The nose of a gearmotor in a classroom robot car ends in a flat lug, 5.4 mm high, 3 mm thick and 5.7 mm long, and needs holding under the deck. The lug's centre is 18 mm below the deck's underside, straight under a cross-shaped deck hole, 7.64 mm tip to tip with 3.3 mm arms, in 3.175 mm plate. Another mount carries the gearbox's other end, so this one sees 2.3 N up or down at full motor torque, and 26 N upwards in a drop. The lug slides in lengthwise before the drive goes onto the car. Pupils do this by hand, indoors, on 500 cars a year with two motors each.

The 26 N of a drop only presses the part's shoulders against the deck, and the prongs see no more than 2.3 N. So it can be a plain tongue of 3.175 mm acetal, laser-cut with its snap prongs on top. That thickness fits the deck hole and uses a little over half of the lug's length.

The lug's hole is a cross, 5.6 mm tip to tip with 3.2 mm arms. That gives 0.1 mm of play on every side and takes the lug upright or flat.

The tongue is 11.5 mm wide, which leaves 2.95 mm beside the hole, and ends 7.5 mm below the lug's centre, which leaves 4.7 mm under it. The solid top lets the prongs' slot run 4 mm in, so their legs bend over a greater length. The lower corners are rounded to 5 mm.

CAD program (build123d, mm):

```python
"""Motor support. Hangs from the deck at y = 0 and takes the gearbox's nose lug."""

import math
from build123d import *

T = 3.175  # every plate, beam and clip
CROSS_SPAN, CROSS_ARM = 7.64, 3.3
PRONG_W, PRONG_L = 7.63, 5.25
PRONG_ROOT_R = 1.98
ROOT_DEEP = 4
ROOT_MEDIUM = 2.5
BARB, LEAD_ANGLE = 0.22, 17.5  # the barb's height and its lead-in
TAKE_UP, CATCH = 0.1, 0.4  # its return ramp starts inside the plate and ends past it, so that it grips thin and thick sheet
SQUARE_BARB = 0.3  # on a mount that goes in once
BARB_AT = T + CATCH
PRONG_TAPER = (PRONG_L - BARB_AT) * math.tan(math.radians(LEAD_ANGLE))
SLIP = 0.1  # play at each side of a part that slides in
MOTOR_DROP = 18
LUG_W = 5.4
LUG_T = 3
SUPPORT_W, SUPPORT_BELOW = 11.5, 7.5
BELOW = (Align.CENTER, Align.MAX)
SHEET = Plane.XY.offset(-T / 2)  # underside of a flat piece


def mirrored(half):
    """A closed outline from its right half."""
    return [*half, *[(-x, y) for x, y in reversed(half) if x]]


def spot(x, y, turn=0):
    return Location((x, y, 0), (0, 0, turn))


def cut_crosses(*places, span=CROSS_SPAN, arm=CROSS_ARM):
    tip, side = span / 2, arm / 2
    with Locations(*places):
        Polygon(*mirrored([(side, -tip), (side, -side), (tip, -side), (tip, side), (side, side), (side, tip)]), align=None, mode=Mode.SUBTRACT)


def add_prongs(*places, root=ROOT_MEDIUM, root_r=PRONG_ROOT_R, square=False):
    """A barbed prong pair on the shoulder at each place, pointing along the place's +y. Its return ramps draw the shoulder onto the plate, and a firm pull frees it.
    Square barbs let go only when the tips are pinched."""
    edge, barb = PRONG_W / 2, SQUARE_BARB if square else BARB
    with Locations(*places):
        Polygon(*mirrored([(edge, 0), (edge, BARB_AT if square else T - TAKE_UP), (edge + barb, BARB_AT), (edge + barb - PRONG_TAPER, PRONG_L)]), align=None)
        with Locations((0, PRONG_L - root)):
            SlotOverall(2 * PRONG_L, 2 * root_r, rotation=90, mode=Mode.SUBTRACT)


with BuildPart() as support:
    with BuildSketch(SHEET) as tongue:
        Rectangle(SUPPORT_W, MOTOR_DROP + SUPPORT_BELOW, align=BELOW)
        fillet(tongue.vertices().group_by(Axis.Y)[0], 5)
        cut_crosses((0, -MOTOR_DROP), span=LUG_W + 2 * SLIP, arm=LUG_T + 2 * SLIP)
        add_prongs(spot(0, 0), root=ROOT_DEEP)
    extrude(amount=T)

result = support.part
```
